- Core and axle of a mouse's scroll wheel. It turns an encoder, and tilts to work a switch when the wheel is pressed.
- Datum: wheel centre; distances along the axle, in mm.
- Encoder, + side: hexagonal bore 1.73 across flats, starting at +7 and 4.1 deep. The axle tilts about a point near +8.3.
- Guide, − side: a post from about −4.1 to −5.3 with an upright slot 3.5 wide.
- Switch: button at −9, its top 1.6 below the axle's centre. It clicks at 0.75 N after 0.4 and ends flush with its case after 0.9. The case reaches past −11.
- Tyre: soft TPE, 21 across and 6.5 wide, moulded on afterwards. It must not slip, slide or lift.
- Long life without grease; 300,000 a year.

The axle rubs in a plastic slot and turns without grease, which points to acetal. TPE does not bond to it, so the tyre needs a lock by shape. A rib 17.2 mm across and 1.4 mm thick stands round the rim, with 12 holes of 1.2 mm for the tyre to run through.

The axle is 3.2 mm thick, so it just rests on the switch's button. It ends at −10.5, over the switch's case, which stops it at a tilt of 0.9 / 18.8 rad = 2.7°. The hexagon is 1.70 mm across flats over only the first 0.8 mm in the bore. Beyond that it tapers by 3°, so it can rock by about 2° in the bore, more than the 1.3° at the click, and still drives with little backlash. The encoder's own play must give the rest; to be tested.

A shoulder 4.4 mm across runs against the guide post. Web and rim are 1.4 and 1.2 mm thick, which keeps the injection moulding free of a heavy disc. The mould parts in the middle of the web.

CAD program (FreeCAD, mm):

```python
"""Wheel hub."""

import math

import FreeCAD as App
import Part
from FreeCAD import Vector

ROOT = 0.4
PLAY = 0.15
SLACK = 0.25
WHEEL_W = 6.5
HUB_R = 6.2
LOCK_R, LOCK_T = 8.6, 1.4  # rib round the hub, buried in the tyre
LOCK_HOLES, LOCK_HOLE_D, LOCK_PITCH_R = 12, 1.2, 7  # TPE doesn't bond to acetal: the tyre runs through these holes in the rib
AXLE_D, AXLE_END, THRUST_R = 3.2, 10.5, 2.2  # THRUST_R: the shoulder that runs on the guide
HEX_AF, HEX_IN, HEX_LAND = 1.73, 2.6, 0.8  # hexagonal bore of a mouse encoder; how far the axle enters it, and how far at full size
ENCODER_Y = 7
GUIDE_Y = -4.7
GUIDE_T = 1.3

half, collar = WHEEL_W / 2, -GUIDE_Y - GUIDE_T / 2 - SLACK
section = [(0, -AXLE_END), (AXLE_D / 2, -AXLE_END), (AXLE_D / 2, -collar), (THRUST_R, -collar), (THRUST_R + 0.05, -0.7), (HUB_R - 1.25, -0.7), (HUB_R - 1.2, -half), (HUB_R, -half), (HUB_R + 0.05, 0),
           (HUB_R, half), (HUB_R - 1.2, half), (HUB_R - 1.25, 0.7), (1.65, 0.7), (1.55, ENCODER_Y - PLAY), (0, ENCODER_Y - PLAY)]
profile = Part.makePolygon([Vector(r, 0, z) for r, z in section + section[:1]])
hub = Part.Face(profile).revolve(Vector(0, 0, 0), Vector(0, 0, 1), 360)
hub = hub.makeFillet(ROOT, [e for e in hub.Edges if 0.5 < abs(e.CenterOfMass.z) < 1])

# pierced rib that locks the tyre against turning, sliding and lifting
rib = Part.makeCylinder(LOCK_R, LOCK_T, Vector(0, 0, -LOCK_T / 2))
for i in range(LOCK_HOLES):
    a = math.radians((180 + 360 * i) / LOCK_HOLES)
    center = Vector(LOCK_PITCH_R * math.cos(a), LOCK_PITCH_R * math.sin(a), -LOCK_T / 2)
    rib = rib.cut(Part.makeCylinder(LOCK_HOLE_D / 2, LOCK_T, center))


def hexagon(corners, z):
    """Closed list of points, from the diameter over corners."""
    points = [Vector(corners / 2 * math.cos(i * math.pi / 3), corners / 2 * math.sin(i * math.pi / 3), z) for i in range(6)]
    return points + points[:1]


# hexagon: a full-size land that drives, then tapered to enter and to tilt
hex_corners = (HEX_AF - 0.03) / math.cos(math.pi / 6)
land = Part.Face(Part.makePolygon(hexagon(hex_corners, ENCODER_Y - PLAY))).extrude(Vector(0, 0, PLAY + HEX_LAND))

tip_corners = hex_corners - 2 * (HEX_IN - HEX_LAND) * math.tan(math.radians(3)) / math.cos(math.pi / 6)
low = hexagon(hex_corners, ENCODER_Y + HEX_LAND)
high = hexagon(tip_corners, ENCODER_Y + HEX_IN)
outlines = [low[::-1], high] + [[low[i], low[i + 1], high[i + 1], high[i], low[i]] for i in range(6)]
tip = Part.makeSolid(Part.makeShell([Part.Face(Part.makePolygon(points)) for points in outlines]))

body = hub.multiFuse([rib, land, tip]).removeSplitter()
ends = [e for e in body.Edges if e.CenterOfMass.z < -AXLE_END + 0.01 or e.CenterOfMass.z > ENCODER_Y + HEX_IN - 0.01]
result = body.makeChamfer(0.2, ends)
Part.show(result)
```
